This link joins the shin and thigh bodies of a prosthetic knee, between fork cheeks 24.16 mm apart. Datum: lower axis, x rearward, z up. The upper axis is at (0.5, 34). Both 8 mm axles run in bushes 10 mm outside, 6.5 mm long behind 1 mm flanges. The lower fork's floor is 8.8 mm below the datum.

When straight, a stop screw's flat rim, 10.7 mm across and 8.5 mm inside, with a soft buffer in it, presses rearward and 18° downward. Its face is 9.3 mm ahead of the upper axis, its centre 11.5 mm below. It may advance 1.75 mm, tilting 12°. An 8.2 mm thick drive runs through the link from (5.5, 41.5), round the back of the upper axle, to (-11.5, 11.5), and swings as the knee folds.

Walking puts 2.1 kN on the stop, 2.0 kN on the upper axle and 1.1 kN on the lower. Fully folded, the upper fork puts 150 N m about the upper axis on the link's back, 13.5 mm from it and 7.5 mm behind the axes. Sweat reaches it. We build 400 yearly.

One piece has to be a link, an anvil and a passage for the drive. Stainless 420 resists sweat when it is hardened and wiped dry; left soft, it rusts. So I mill it from bar, harden the whole link, temper it at 200 to 300 °C, grind the bush seats and passivate it.

The link is 22 mm wide; with two flanges it leaves 0.08 mm a side. A 9 mm window clears the drive by 0.4 mm a side and leaves two 6.5 mm cheeks, just the length of the bushes. The eyes have a radius of 7.5 mm, so 2.5 mm of wall stays around each seat. Seat chamfers of 1.2 mm clear the bend under the flanges.

A bridge across the window carries the anvil, which lies square to the screw under full load. An R15 crown lets the rim roll when the screw is advanced. In the folded position, with contact taken 13.5 mm from the upper axis, the axle takes 6.7 kN, and two cheeks would see about 185 MPa in bending if they were 15 mm deep, as at the eyes; they are about 21 mm deep there, and see less.

The model, in CadQuery:

```python
"""Rear link."""

from math import acos, atan2, cos, degrees, dist, radians, sin
import cadquery as cq

C, D = (15, 156.5), (14.5, 122.5)  # rear pivots
REAR_HALF = 11
REAR_SEAT_D = 10
SEAT_LEAD = 1.2
STOP_ANGLE = -23
STOP_FACE, SETTLE = 9.3, 5  # the stop screw's rim, and the turn at C under weight until it lies flat on the rear link's anvil
EYE_R, BEAK_REACH, BEAK_R = 7.5, 18.5, 0.8
ANVIL_TOP, ANVIL_CROWN = -7.5, 15  # the anvil rolls off toward the eye, and takes the rim there when the screw is set further in
NOTCH = [(-10.4, 17), (-9, 13)]
WINDOW_W, WINDOW_CORNER, WINDOW_FOOT = 9, 3.2, -22  # the drive swings in it
BRIDGE_BACK, BRIDGE_TOP = 4.6, -5.5  # the bridge carries the anvil across the window, under buffer and rim
PASSAGE_ANGLE, PASSAGE_H = 35, 23


def polar(r, angle, about=(0, 0)):
    return about[0] + r * cos(radians(angle)), about[1] + r * sin(radians(angle))


def heading(p, q):
    return degrees(atan2(q[1] - p[1], q[0] - p[0]))


def minus(p, q):
    return p[0] - q[0], p[1] - q[1]


ANVIL_ANGLE = STOP_ANGLE + SETTLE
C_REAR = minus(C, D)


def ahead(angle, offset, along, pivot=(0, 0)):
    """A point of a face that looks toward the angle: offset ahead of the pivot, and along the face upward."""
    return polar(along, angle + 90, polar(-offset, angle, pivot))


def at(point, y=0):
    return point[0], y, point[1]


def way(angle):
    return at(polar(1, angle))


def facing(angle, offset, pivot):
    """A plane offset ahead of the pivot that looks toward the angle; its y runs upward."""
    return cq.Plane(origin=at(ahead(angle, offset, 0, pivot)), xDir=(0, 1, 0), normal=way(angle))


def tangent(p, rp, q, rq, side):
    """The two ends of the common tangent of two circles; side 1 lies left of the way from p to q."""
    angle = heading(p, q) + side * degrees(acos((rp - rq) / dist(p, q)))
    return polar(rp, angle, p), polar(rq, angle, q)


def channel(plane, width, foot, top, radius, depth):
    """A pocket with round corners from the plane outward, between two heights on it."""
    outline = cq.Sketch().rect(width, top - foot).vertices().fillet(radius)
    return cq.Workplane(plane).center(0, (foot + top) / 2).placeSketch(outline).extrude(depth)


def rear_body():
    crown, beak = (ahead(ANVIL_ANGLE, STOP_FACE, along, C_REAR) for along in (ANVIL_TOP, -BEAK_REACH))
    shoulder = tangent(crown, 0, C_REAR, EYE_R, 1)[1]
    chin = tangent(NOTCH[1], 0, (0, 0), EYE_R, -1)[1]
    back_foot, back_top = tangent((0, 0), EYE_R, C_REAR, EYE_R, -1)
    return (
        cq.Workplane("XZ")
        .moveTo(*NOTCH[1])
        .lineTo(*chin)
        .threePointArc(polar(EYE_R, -90), back_foot)
        .lineTo(*back_top)
        .threePointArc(polar(EYE_R, 90, C_REAR), shoulder)
        .lineTo(*crown)
        .lineTo(*beak)
        .threePointArc(*NOTCH)
        .close()
        .extrude(REAR_HALF, both=True)
        .edges(cq.selectors.NearestToPointSelector(at(beak)))
        .fillet(BEAK_R)
        .edges(cq.selectors.NearestToPointSelector(at(crown)))
        .fillet(ANVIL_CROWN)
    )


def make_rear_link():
    seats = (
        cq.Workplane("XZ")
        .pushPoints([(0, 0), C_REAR])
        .circle(REAR_SEAT_D / 2)
        .extrude(2 * REAR_HALF, both=True)
    )
    link = (
        rear_body()
        .cut(seats)
        .edges("%CIRCLE")
        .filter(lambda e: e.IsClosed())
        .chamfer(SEAT_LEAD)
    )
    # window behind and above the bridge, and the passage of the drive
    return (
        link
        .cut(channel(facing(STOP_ANGLE, BRIDGE_BACK, C_REAR), WINDOW_W, WINDOW_FOOT, 2 * EYE_R, WINDOW_CORNER, 4 * EYE_R))
        .cut(channel(facing(STOP_ANGLE, 2 * EYE_R, C_REAR), WINDOW_W, BRIDGE_TOP, 2 * EYE_R, WINDOW_CORNER, 2 * EYE_R))
        .cut(channel(facing(PASSAGE_ANGLE, 2 * EYE_R, (0, 0)), WINDOW_W, 0, PASSAGE_H, WINDOW_CORNER, 4 * EYE_R))
    )


result = make_rear_link()
```
